An air cylinder that tilts a gripper hangs from a 40 mm square post by a rear ear 19 mm wide. A pair of these pieces, 300 a year in all, holds its 12 mm pin 75 mm out from the post's face. From the pin's centre, the cylinder's 75 mm square end cap begins 21 mm below, and it swings by up to 4°. A round flange on the post has its underside 61 mm above the pin and overhangs the post's face by 16 mm. The cylinder pushes up with up to 2.5 kN, shared by the pair, in an indoor workshop.

Each piece is a small cantilever, deep at the post and narrow at the pin. It is laser-cut from 6 mm S235, stood on edge and welded to the post. The laser cuts the two holes at 11 mm, not at the finished 12 mm drawn. After welding they are drilled out and reamed in line to 12 mm, so the pin goes through freely.

The root is 64 mm high. Half the push gives 1,250 x 75 / (6 x 64² / 6) = 23 MPa there, so the joint stays stiff and the weld lightly loaded. From a short flat at the top the outline runs straight down to a 13 mm radius about the pin, which leaves 7 mm of metal round the hole.

The lower edge lies 13 mm under the pin. That keeps it 8 mm above the end cap, enough for the swing. The top stops 10 mm below the flange.

The model, in CadQuery:

```python
"""Cylinder lug, drawn flat: x runs from the post's axis, y upward from a level 319 mm above the pin."""

import math
import cadquery as cq

POST = 40
LUG_PIN = (-95, -319)
LUG_R = 13
LUG_TOP = -268
LUG_FLAT = 12
LUG_T = 6
LUG_PIN_D = 12


def polar(radius, angle):
    return radius * math.cos(math.radians(angle)), radius * math.sin(math.radians(angle))


def tangent(point, centre, radius, hand):
    """Where a line from the point touches the circle; hand 1 is anticlockwise from the point as seen from the centre."""
    toward = math.degrees(math.atan2(point[1] - centre[1], point[0] - centre[0]))
    x, y = polar(radius, toward + hand * math.degrees(math.acos(radius / math.dist(point, centre))))
    return centre[0] + x, centre[1] + y


root, shoulder = -POST / 2, (-POST / 2 - LUG_FLAT, LUG_TOP)
under, over = (LUG_PIN[0], LUG_PIN[1] - LUG_R), tangent(shoulder, LUG_PIN, LUG_R, 1)
lug = (
    cq.Workplane("XY")
    .moveTo(*under)
    .lineTo(root, under[1])
    .lineTo(root, LUG_TOP)
    .lineTo(*shoulder)
    .lineTo(*over)
    .threePointArc((LUG_PIN[0] - LUG_R, LUG_PIN[1]), under)
    .close()
    .moveTo(*LUG_PIN)
    .circle(LUG_PIN_D / 2)
    .extrude(LUG_T)
)

result = lug
```
